- One of two bars that carry a robot's conveyor deck on its column. They lie 276 mm apart.
- Datum: middle of the bar's underside.
- Ends: two side plates, 436 mm apart inside, each held by two M6 screws 16 mm apart on a level line 10 mm over the underside, with a 5 mm dowel midway.
- Below: a 1.5 mm pan, then the column's 5 mm head plate, 220 mm long. M5 screws come up through both at ±30 and ±90 mm, and through the pan alone at ±185 mm. A 5 mm dowel at the middle locates the deck.
- Above: a moving belt, 29.5 mm over the underside.
- Load: a 15 kg deck, and a 20 kg parcel 300 mm from the column's axis, square to the bars.
- 3,000 a year.

The parcel stands outside the bars, so the nearer one takes 200 x 438/276 = 317 N, plus half the deck: about 390 N, or 195 N at each end.

I use 30 x 20 mm aluminium flat bar, sawn to 436 mm. At the outer column screw the lever is 128 mm, so 25 N m acts on a section weakened by a 5 mm hole: about 15 MPa. Strength isn't the limit; the threads are. The 30 mm width holds two M6 and a dowel side by side, and the 20 mm height gives the M5 screws plenty of thread while staying 9.5 mm under the belt.

The M6 threads are 15 mm deep. The end dowels sit 8 mm deep and set the frame square, so the screws only clamp. The one underneath sits 6 mm deep. All holes are made in a jig; a bar this plain needs no milling.

The part in build123d (millimetres):

```python
"""Carrier bar. The dowel in its underside locates the deck on the column.
The origin is the middle of the bar, 10 mm above the brief's datum; x runs along the bar and z up."""

from functools import cache
from math import radians, sqrt, tan
from build123d import *

PLATE_X = 218
DOWEL_D = 5
DOWEL_IN = 8
MEMBER_W = 30
MEMBER_H = 20
MEMBER_PITCH = 16
MEMBER_TAP = 15
HEAD_SCREWS = [-90, -30, 30, 90]
PAN_SCREWS = [-185, 185]
HEAD_DOWEL_IN = 6
PITCH = {3: 0.5, 4: 0.7, 5: 0.8, 6: 1, 8: 1.25}  # ISO metric coarse


def both(x, y):
    """The four mirror images of a point."""
    return [(sx * x, sy * y) for sx in (1, -1) for sy in (1, -1)]


def blended(points, blends):
    """The lines round a polygon; blends are (index of a square corner, how far a smooth blend reaches along each side)."""
    reach, ps = dict(blends), [Vector(*p) for p in points]
    ends = [[p + (q - p).normalized() * reach.get(k, 0) for q in (ps[k - 1], ps[(k + 1) % len(ps)])] for k, p in enumerate(ps)]
    with BuildLine() as line:
        for k, p in enumerate(ps):
            Line(ends[k - 1][1], ends[k][0])
            if k in reach:
                Bezier(ends[k][0], p, ends[k][1], weights=[1, sqrt(0.5), 1])
    return line.edges()


def outline(points, plane=Plane.XY, rounds=(), blends=()):
    """A closed sketch through points; rounds are (index of a corner, radius)."""
    with BuildSketch() as sketch:
        with BuildLine():
            add(blended(points, blends)) if blends else Polyline(*points, close=True)
        make_face()
        for k, r in rounds:
            fillet(sketch.vertices().sort_by_distance((*points[k], 0))[0], r)
    face = sketch.face()
    return plane * (face if face.normal_at().Z > 0 else -face)


def turned(points, rounds=(), blends=()):
    """A solid of revolution about Z from (radius, z) points."""
    with BuildPart() as part:
        revolve(outline(points, Plane.XZ, rounds, blends), Axis.Z)
    return part.part


def tap_drill(d):
    return round(d - PITCH[d] + 0.01, 1)


def drill_depth(d, depth):
    """How deep the full drill diameter goes for a thread of that depth."""
    return depth + 2 * PITCH[d]


def point(d):
    """Length of a 118 degree drill point."""
    return d / 2 / tan(radians(59))


@cache
def tapped(d, depth):
    """A blind tapped hole, from z = 0 down."""
    r, deep = tap_drill(d) / 2, drill_depth(d, depth)
    return turned([(0, 1), (d / 2, 1), (d / 2, -depth), (r, -depth), (r, -deep), (0, -deep - point(2 * r))])


@cache
def reamed(d, depth, spare=1):
    """A blind reamed hole, from z = 0 down; the drill goes deeper by spare."""
    r = d / 2 - 0.1
    return turned([(0, 1), (d / 2, 1), (d / 2, -depth), (r, -depth), *[(r, -depth - spare)] * bool(spare), (0, -depth - spare - point(2 * r))])


def bar(holes, d):
    """A bar between the side plates, with two threads and a dowel in each end."""
    with BuildPart() as part:
        Box(2 * PLATE_X, MEMBER_W, MEMBER_H)
        with Locations(*[Plane(origin=(x, y, 0), z_dir=(x, 0, 0)) for x, y in both(PLATE_X, MEMBER_PITCH / 2)]):
            add(tapped(6, MEMBER_TAP), mode=Mode.SUBTRACT)
        with Locations(*[Plane(origin=(x, 0, 0), z_dir=(x, 0, 0)) for x in (-PLATE_X, PLATE_X)]):
            add(reamed(DOWEL_D, DOWEL_IN, 0), mode=Mode.SUBTRACT)
        with Locations(*[(x, 0) for x in holes]):
            Cylinder(d / 2, MEMBER_H, mode=Mode.SUBTRACT)
    return part.part


with BuildPart() as part:
    add(bar(HEAD_SCREWS + PAN_SCREWS, 5))
    with Locations(Pos(0, 0, -MEMBER_H / 2) * Rot(X=180)):
        add(reamed(DOWEL_D, HEAD_DOWEL_IN, 0), mode=Mode.SUBTRACT)

result = part.part
```
